A laser scanner looks out through an opening in a sheet-metal floor, with its body hanging below. Design what holds it up. Datum: the floor's underside at the scanner's middle, z downward, in mm.

1. The scanner's body is 50 × 50 and reaches from z = 0 to 35. Two M3 threads, 6 deep, are in its end face at x = ±20.
2. M4 studs stand out of the floor by 8.8 at x = ±51, y = 0.
3. A foam seal, 74 wide in x, 59 in y and 5 thick, surrounds the body under the floor and must lie flat.
4. Cables leave the body's rear side (−y).
5. A cover's wall is 29.8 ahead in y, and a computer lies 55.8 below.
6. Load: 0.13 kg at 5 g, about 6 N.

One per robot, 100 robots a year.

The scanner can only be screwed from below, and the studs are beside it, so the bracket is a hat: two feet, two legs and a crown under the body. It is laser cut from 1.5 mm aluminium 5052, folded four times and powder coated black. For 6 N that is ample.

- The crown's inside is 35 mm below the feet. The body's top then lies level with the floor's underside.
- The legs stand 76 mm apart inside, which clears the 74 mm seal by 1 mm on each side.
- The bracket is 44 mm wide in y. That leaves the rear side open for the cables, and 7.8 mm to the cover's wall.
- The feet are 22 mm long, with 4.5 mm holes over the studs. The studs then stand out by 7.3 mm, enough for a 5 mm lock nut.
- Two 3.4 mm holes in the crown take the M3 screws.

CAD program (OpenSCAD, mm):

```openscad
// Scanner bracket. Hangs under the floor

$fn = 96;

SHEET = 1.5;  // thickness
BEND_R = 2;  // inside radius of every brake bend
SCANNER_SIZE = 50;
SCANNER_BASE = 35;
SCANNER_PITCH = 40;
// length of the feet, and their holes for the studs, both out from the legs' inside
HAT_FOOT = 22;
HAT_SCREW = 13;
SCANNER_SPAN = 76;
STUD_D = 4;
CLEAR = [[3, 3.4], [4, 4.5], [5, 5.5], [6, 6.6]];  // clearance holes

// The space under the strap, with the bends' radii on its corners.
module hat_inside(span, height) {
    depth = 10;
    reach = span / 2 + HAT_FOOT + depth;
    offset(r = BEND_R) offset(delta = -BEND_R)
        offset(r = -(BEND_R + SHEET)) offset(delta = BEND_R + SHEET)
            union() {
                translate([-reach, -depth]) square([2 * reach, depth]);
                translate([-span / 2, -depth]) square([span, height + depth]);
            }
}

// Section of the bent sheet, cut to length at the feet.
module hat_section(span, height) {
    length = span + 2 * HAT_FOOT;
    intersection() {
        difference() {
            offset(delta = SHEET) hat_inside(span, height);
            hat_inside(span, height);
        }
        translate([-length / 2, -SHEET]) square([length, height + 3 * SHEET]);
    }
}

// A strap that stands on two feet on z = 0, span x height inside.
module hat(span, height, width, hole) {
    difference() {
        rotate([90, 0, 0])
            linear_extrude(width, center = true)
                hat_section(span, height);
        for (side = [-1, 1])
            translate([side * (span / 2 + HAT_SCREW), 0, 0])
                cylinder(d = hole, h = 4 * SHEET, center = true);
    }
}

span = SCANNER_SPAN;
height = SCANNER_BASE;
width = SCANNER_SIZE - 6;
pitch = SCANNER_PITCH;
foot_hole = lookup(STUD_D, CLEAR);

difference() {
    hat(span, height, width, foot_hole);
    for (side = [-1, 1])
        translate([side * pitch / 2, 0, height])
            cylinder(d = lookup(3, CLEAR), h = 4 * SHEET, center = true);
}
```
